What it does: forms the front edge of a wardrobe's top and shelters the upper edges of two closed doors.

- Datum: the front plane of the case, which is 1,000 mm wide.
- The door faces and the post lips beside them stand 39 in front of it. The doors end 3 below the top's underside.
- The top's boards begin 91 behind it. The first has a tongue 8 long and 7.8 thick.
- Two end members join from behind, with tenons 14.8 long and 7.8 thick, 410 to 500 from the middle.
- Tongue and tenons are centred 10 below the upper face; the top is 20 thick.
- A rail 25 thick, its front on the datum, is glued underneath.
- Hands and dusters meet the front edge. The air is dry in winter and damp in summer.
- 500 a year.

To cover the doors, the rail runs from 1 mm short of the boards, 90 mm behind the case front, to the door faces 39 in front of it: 129 mm in one piece. Dust then falls past the 3 mm gap above the doors. Reclaimed pine is available in that width, and the grain runs along the 1,000 mm, where it hardly moves.

The back edge has one groove, 8 wide and 15 deep, at mid-thickness. It takes the tongue and both tenons, with 6 mm of wood above and below.

Both front corners are rounded to 5 mm, which is kinder to hands and leaves a 10 mm flat between them. Groove and rounding run right through, so the piece is moulded and sawn to length, with nothing to drill.

CAD program (FreeCAD, mm):

```python
"""Top front rail: upper face on z = 0, front edge toward -y.

The grooved back edge is on y = 0, so the case front, the brief's datum, is y = -90.
"""

import FreeCAD as App
import Part
from FreeCAD import Vector

WIDTH, DEPTH = 1000, 580
STOCK = 25
TOP_T = 20
TOP_R = 5
TENON_T = 8
BOARDS = 4
BOARD_PITCH = 100
BOARD_T = 20
GROOVE_D = 15
PANEL_D = BOARDS * BOARD_PITCH
FRAME_W = (DEPTH - PANEL_D) / 2
FACE_T = 12
DOOR_GAP = 2
LIP_D = DOOR_GAP + STOCK + FACE_T
length = WIDTH
width = FRAME_W + LIP_D
thick = TOP_T
edge_r = TOP_R

rail = Part.makeBox(length, width, thick, Vector(-length / 2, -width, -thick))
front_edges = [
    e
    for e in rail.Edges
    if e.Length > thick + 1e-6 and all(abs(v.Y + width) < 1e-6 for v in e.Vertexes)
]
rail = rail.makeFillet(edge_r, front_edges)

groove = Part.makeBox(
    length,
    2 * GROOVE_D,
    TENON_T,
    Vector(-length / 2, -GROOVE_D, -(BOARD_T + TENON_T) / 2),
)
rail = rail.cut(groove)

result = rail
Part.show(result)
```
